The hub connects a bought wheel rim to its driven axle. Zero is the axle's shoulder, with positive outward.

The axle is plain, 24.98 mm in diameter, from 0 to 26. The rim's disc must seat at 16. It has a 62 mm centre bore and four M12 fixings on a 110 mm circle, and is 4 mm thick at the fixings. A fixed bearing housing, 68 mm across, ends at −3.

Torque reaches 120 Nm and reverses whenever the robot turns. The tyre's middle lies at 9, with a radius of 200 mm; allow 1.15 kN upward and 0.8 kN sideways there. The joint to the axle must have no play and must come apart in the field without a press. It works in wet soil. Make eight a year.

A key could work loose under reversing torque, and a press fit would not come apart in a field. I use a bought 25 × 50 mm locking assembly rated at 380 Nm, three times the peak. It sits in a 50 mm bore, 20 mm deep from the outer end. A 6 mm length of close 25.02 mm bore behind it centres the hub.

The assembly presses outward, and the nose round it has only 5.9 mm of wall inside the rim's bore. That calls for steel; I take tempered 42CrMo4 bar.

The 61.8 mm nose centres the rim. The flange is 140 mm across and 12 mm thick, tapped M12 right through so the studs screw in from behind. Nose, wheel face and both bores are turned in one set-up, so the wheel runs true. Zinc covers all but the bores.

The model, in CadQuery:

```python
"""Hub."""

import cadquery as cq

STUD_CIRCLE = 110
RIM_BORE = 62
AXLE_D = 25
HUB_BACK = 366
HUB_FACE = 382
HUB_NOSE = 392
HUB_D, HUB_T, HUB_BOSS, LOCK_D, LOCK_L = 140, 12, 80, 50, 20


def turned(profile):
    """A profile of (radius, height) revolved about the Z axis."""
    return cq.Workplane("XZ").polyline(profile).close().revolve(360, (0, 0, 0), (0, 1, 0))


def make_hub():
    """About its back face. Its nose centres the rim; the short bore centres it on the axle. Steel, to bear the locking assembly's pressure."""
    back, face, nose = (z - HUB_BACK for z in (HUB_FACE - HUB_T, HUB_FACE, HUB_NOSE))
    bore, lock, pilot, rim = AXLE_D / 2 + 0.01, LOCK_D / 2, RIM_BORE / 2 - 0.1, HUB_D / 2
    hub = turned([(bore + 0.5, 0), (HUB_BOSS / 2, 0), (HUB_BOSS / 2 + 2, back), (rim - 1, back), (rim, back + 1), (rim, face - 1), (rim - 1, face), (pilot, face), (pilot, nose - 1), (pilot - 1, nose),
                  (lock + 0.5, nose), (lock, nose - 0.5), (lock, nose - LOCK_L), (bore, nose - LOCK_L), (bore, 0.5)])
    studs = cq.Workplane("XY").polarArray(STUD_CIRCLE / 2, 0, 360, 4).circle(12 / 2).extrude(face)
    return hub.cut(studs)


result = make_hub()
```
